This part holds the travel gearmotor of a rail cart and lets its chain be tightened. Volume: 400 a year.

Datum: the gearbox's output face, and the top of a welded pad below it.
- Gearbox: 80 mm square, pilot 60, four M6 threads on a 90 circle, shaft axis 66 up. The motor hangs behind the face, about 7 kg.
- The pinion fills 10 to 39 in front of the face; the chain reaches out to 43 and down to 18 above the pad.
- Pad: 100 deep from the face, 102 wide, with M8 threads 52 and 76 out, 27 either side of the shaft's line.
- Chain pull: up to 2 kN, level and square to the shaft.
- The chain has 34 links of 12.7 mm and runs on centres of 90. Take up 1% of wear.
- The screws are reached from above.

One bend gives an upright face for the gearbox and a foot for the pad. I laser-cut it from 6.35 mm S235, fold it at an 8 mm inside radius and zinc plate it.

The face is 86 wide and reaches 43 above the shaft. It has a 60.5 hole for the pilot and four 6.6 holes. The foot is 90 long and passes under the chain, so the M8 screws lie beyond the pinion, where a key reaches them from above.

One per cent of 34 x 12.7 mm is 4.3 mm of chain, or about 2.2 of centre distance. The foot's slots allow 3 either way. Four M8 screws clamp with roughly 60 kN between them, so at a friction of 0.15 they hold about 9 kN against the chain's 2.

The model, in CadQuery:

```python
"""Motor bracket. Its slots tension the travel chain"""

import math
import cadquery as cq

T6 = 6.35
T10 = 9.53
BEND_R = {T6: 8}
Z_FLOOR = -15.5
WHEEL_D = 120
AXLE_Z = WHEEL_D / 2
PILOT_PLAY = 0.5
TRAVEL_BOX = dict(pilot=60, pcd=90)
BRACKET_W, BRACKET_FOOT, BRACKET_SCREWS = 86, 90, [(x, y) for x in (52, 76) for y in (-27, 27)]
CLEAR = {6: 6.6, 8: 9}


def set_back(t):
    return BEND_R[t] + t


axis, flat_low = AXLE_Z - Z_FLOOR - T10, set_back(T6)
top = axis + BRACKET_W / 2
bolt_pitch = TRAVEL_BOX["pcd"] / math.sqrt(2)

# Bent plate: upright face, bend and foot
bracket = (
    cq.Workplane("XZ")
    .moveTo(0, top)
    .lineTo(0, flat_low)
    .tangentArcPoint((flat_low, 0), relative=False)
    .lineTo(BRACKET_FOOT, 0)
    .lineTo(BRACKET_FOOT, T6)
    .lineTo(flat_low, T6)
    .tangentArcPoint((T6, flat_low), relative=False)
    .lineTo(T6, top)
    .close()
    .extrude(BRACKET_W / 2, both=True)
    .edges("|X")
    .edges(">Z")
    .fillet(6)
)

# Motor pilot and bolt circle
face = cq.Workplane("YZ", origin=(0, 0, axis))
pilot = face.circle((TRAVEL_BOX["pilot"] + PILOT_PLAY) / 2).extrude(T6)
bolts = face.rarray(bolt_pitch, bolt_pitch, 2, 2).circle(CLEAR[6] / 2).extrude(T6)

# Chain tensioning slots in the foot
slots = (
    cq.Workplane("XY")
    .pushPoints(BRACKET_SCREWS)
    .slot2D(6 + CLEAR[8], CLEAR[8], 90)
    .extrude(T6)
)

result = bracket.cut(pilot).cut(bolts).cut(slots)
```
